A robot's elbow turns on this shaft, which is fixed in the lower arm and carries the forearm on its left end and a levelling bracket on its right. From the robot's middle plane, the arm offers a face 108 mm to the right with eight M10 threads on a 132 mm circle, and 100 mm bores from 108 to 70 mm right and from 40 to 66 mm left. The forearm's taper bearings, bore 80 mm, lie between 99.75 and 188.25 mm left; their corner radius is at least 2.5 mm. The bracket's, bore 50 mm, lie between 145.25 and 196.75 mm right. Seals run on 100 mm and 70 mm beside them. Each swing reverses a bending moment of about 3.5 kN m behind the forearm's inner bearing, and a crash brings 14 kN m once. 300 a year.

The bending behind the inner 80 mm bearing governs. There 3.5 kN m gives 70 MPa, reversed with each swing, and the crash gives about 280. Toughened 42CrMo4 carries both, provided the corner is not sharp. So the shoulder has a 2 mm fillet, which still clears the bearing's own 2.5 corner.

The middle is 100 across, less 0.04 to slide through both of the arm's bores. The two walls take the bending between them. A 156 flange, 12 thick, sits on the right face with eight screws and only locates and holds.

The same 100 diameter runs on to the left bearing as the seal's track, and a 70 step does this on the right. Both journals are ground 0.015 under size, close to the middle of g6, so the inner rings slide while the bearings are set. M80 × 2 and M50 × 1.5 threads at the ends take the nuts that set them. It is turned from bar, then ground on the journals and, without feed, on both seal tracks, so that no turning spiral is left under the lips.

The model, in CadQuery:

```python
"""Elbow shaft."""

import cadquery as cq

LEAD = 0.6  # depth of broken edges and of the lead-in at shaft ends
SLIP = 0.04
JOURNAL = 0.015  # taken off a ground journal: close to the middle of g6, on which a bearing's inner ring slides
SHAFT_FACE = -108

# taper roller bearings to ISO 355
T30216, T30210 = dict(bore=80, width=28.25), dict(bore=50, width=21.75)
ELBOW_FILLET = 2
ELBOW_CUPS = (128, 160)
BRACKET_CUPS = (167, 175)
ELBOW_CONES = (ELBOW_CUPS[0] - T30216["width"], ELBOW_CUPS[1] + T30216["width"])
BRACKET_CONES = (BRACKET_CUPS[0] - T30210["width"], BRACKET_CUPS[1] + T30210["width"])
SHAFT_FLANGE = SHAFT_FACE - 12
ELBOW_JOURNALS = [(T30210["bore"] - JOURNAL, -191, -BRACKET_CONES[0]), (T30216["bore"] - JOURNAL, ELBOW_CONES[0], 182)]
# steps (diameter, from, to) along z
ELBOW_SHAFT = [(50, -213, -195), (47.5, -195, -191), ELBOW_JOURNALS[0], (70, -BRACKET_CONES[0], SHAFT_FLANGE), (156, SHAFT_FLANGE, SHAFT_FACE),
               (100 - SLIP, SHAFT_FACE, ELBOW_CONES[0]), ELBOW_JOURNALS[1], (77, 182, 187), (80, 187, 208)]


def contour(steps):
    """(radius, z) along turned steps, with a lead-in at each end and shoulder."""
    points = []
    for k, (d, low, high) in enumerate(steps):
        r, edge = d / 2, d / 2 - LEAD
        before, after = [not 0 <= n < len(steps) or d - steps[n][0] > 3.5 for n in (k - 1, k + 1)]
        points += [(edge, low), (r, low + LEAD)] if before else [(r, low)]
        points += [(r, high - LEAD), (edge, high)] if after else [(r, high)]
    return points


shaft = (
    cq.Workplane("XZ")
    .polyline([(0, ELBOW_SHAFT[0][1]), *contour(ELBOW_SHAFT), (0, ELBOW_SHAFT[-1][2])])
    .close()
    .revolve(360, (0, 0), (0, 1))
)

# fillet at the foot of the elbow bearing's shoulder
d, z, _ = ELBOW_JOURNALS[1]
shaft = (
    shaft.edges("%CIRCLE")
    .filter(lambda e: abs(e.radius() - d / 2) < 1e-3 and abs(e.Center().z - z) < 1e-3)
    .fillet(ELBOW_FILLET)
)

flange_holes = (
    cq.Workplane("XY", origin=(0, 0, SHAFT_FLANGE))
    .polarArray(132 / 2, 22.5, 360, 8)
    .circle(11 / 2)
    .extrude(SHAFT_FACE - SHAFT_FLANGE)
)

result = shaft.cut(flange_holes)
```
